Hold a 3 kg battery pack under the chassis plate of a small indoor robot.

- Datum: the plate's underside, at the pack's centre; x across, y along.
- The pack is 150 (x) x 250 (y) x 68 mm high. A foam pad of soft EPDM sponge, 150 x 250 mm and 5 mm thick when free, lies between it and the plate and should be squeezed to about 3.5 mm.
- The plate has M4 threads at x ±92, y ±80.
- Bumps of 3 g load the part with 88 N downward. The pack must not slide out at its ends.
- Leads leave one end of the pack, 30 to 36 mm below the datum, at x = 60, 12 and −45.
- The pack warms in use and wants air at its sides and below.
- Room: x ±110, y ±134, and 90 mm down.
- A technician removes it from below with a hand tool.
- 1,000 a year.

The pack's own load is small, and the piece is mostly a strap with fixing flanges, so it is cut and bent from 2 mm aluminium 5052, which takes 2 mm bends.

Across the pack it is a hat section, 200 mm long. The inside of its floor lies 71.5 mm below the plate: 68 for the pack and 3.5 for the squeezed pad, which keeps the pack from rattling. The walls stand 2.5 mm off the pack's sides. The flanges reach x ±102 and have 4.5 mm holes for the four M4 screws. Each takes 22 N of the pack's load in a bump, but the pad loads them far more. Soft sponge squeezed by 30% pushes back with some 15 to 35 kPa, which on 150 x 250 mm is 560 to 1,310 N. With the bump that makes 160 to 350 N a screw, which an M4 bears easily. The stiff pack passes this load to the floor's edges, beside the walls. Between a screw's head and the wall, 350 N on a lever of 9.7 mm bends some 30 mm of the flange's length with 170 MPa, but 5052-H32 may yield at 160, its guaranteed least. So the pad must be of a soft grade that pushes with no more than 25 kPa at 3.5 mm, which makes some 260 N a screw and 125 MPa in the flange.

A 50 mm wide strip of the floor runs on past each end and turns up as a tab, 2.2 mm from the pack. The tabs end 52.5 mm below the plate, so the leads pass above them. Two openings of 100 x 60 mm in the floor and one of 150 x 42 mm in each wall let air reach the pack and save weight.

The part in build123d (millimetres):

```python
"""Battery tray. A hat section under the chassis, with a tab turned up at each end."""

import math
from build123d import *

DRAFT = 0.6
CLEAR = {3: 3.4, 4: 4.5, 5: 5.5, 6: 6.6}  # clearance holes by screw size
BATTERY, TRAY_T, TRAY_L, TRAY_X, TRAY_SCREWS, TRAY_WINDOW = (150, 250, 68), 2, 200, 102, (184, 160), (150, 42)
PAD_GAP = 3.5
BATTERY_DROP = BATTERY[2] + PAD_GAP
SIDES = (-1, 1)


def grid(dx, dy, x=0, y=0):
    return [(x + i * dx / 2, y + j * dy / 2) for i in SIDES for j in SIDES]


def rod(d, start, way, length):
    return Solid.make_cylinder(d / 2, length, Plane(start, z_dir=way))


def outline(w, h, r):
    """A rectangle with corners r, which may close up to a slot or a circle."""
    with BuildSketch() as s:
        if r <= 0:
            Rectangle(w, h)
        elif 2 * r < min(w, h) - 1e-6:
            RectangleRounded(w, h, r)
        elif abs(w - h) < 1e-6:
            Circle(w / 2)
        else:
            SlotOverall(max(w, h), min(w, h), rotation=0 if w > h else 90)
    return s.sketch


def drafted(w, l, r, z0, z1, lean=DRAFT, at=(0, 0), edge=0):
    """A block w x l with corners r at z0, whose sides lean in toward z1, where its edge may be rounded."""
    solid = Solid.extrude(Pos(*at, z0) * outline(w, l, r).face(), (0, 0, z1 - z0))
    if lean:
        solid = solid.draft(solid.faces().filter_by(Plane.XY, reverse=True), Plane.XY.offset(z0), lean if z1 > z0 else -lean)
    return solid.fillet(edge, solid.edges().group_by(Axis.Z)[-1 if z1 > z0 else 0]) if edge else solid


def polygon(points):
    """A flat polygon; a third number rounds that corner."""
    face = Face(Wire.make_polygon([(q[0], q[1], 0) for q in points]))
    for u, v, r in [q for q in points if len(q) > 2]:
        face = face.fillet_2d(r, [face.vertices().sort_by_distance((u, v, 0))[0]])
    return face if face.normal_at().Z > 0 else -face


def holes(points, d, z0, z1):
    return [rod(d, (x, y, z0), (0, 0, 1), z1 - z0) for x, y in points]


def strip(points, t, r):
    """The section of a bent sheet: its middle line runs through the points, and r is the inside radius of its bends."""
    path = [Vector(*q) for q in points]
    lefts = [(b - a).normalized().rotate(Axis.Z, 90) for a, b in zip(path, path[1:])]
    mitres = [lefts[0], *((a + b) / (1 + a.dot(b)) for a, b in zip(lefts, lefts[1:])), lefts[-1]]
    turns = [0, *(math.copysign(1, a.cross(b).Z) for a, b in zip(lefts, lefts[1:])), 0]
    edge = lambda s: [(*tuple(q + m * (s * t / 2))[:2], *([r + t * (s != k)] if k else [])) for q, m, k in zip(path, mitres, turns)]
    return polygon(edge(1) + edge(-1)[::-1])


h, x, y = TRAY_T / 2, BATTERY[0] / 2 + TRAY_T + 1.5, BATTERY[1] / 2 + TRAY_T + 1.2
floor = -BATTERY_DROP - h
with BuildPart() as p:
    extrude(Plane.XZ * strip([(-TRAY_X, -h), (-x, -h), (-x, floor), (x, floor), (x, -h), (TRAY_X, -h)], TRAY_T, TRAY_T), TRAY_L / 2, both=True)
    extrude(Plane.YZ * strip([(-y, floor + 20), (-y, floor), (y, floor), (y, floor + 20)], TRAY_T, TRAY_T), 25, both=True)
    add(holes(grid(*TRAY_SCREWS), CLEAR[4], -5, 1), mode=Mode.SUBTRACT)
    add([drafted(100, 60, 10, floor - 2, floor + 2, 0, (0, s * 45)) for s in SIDES], mode=Mode.SUBTRACT)
    with BuildSketch(Plane.YZ):
        with Locations((0, floor / 2)):
            RectangleRounded(*TRAY_WINDOW, 10)
    extrude(amount=TRAY_X, both=True, mode=Mode.SUBTRACT)

result = p.part
```
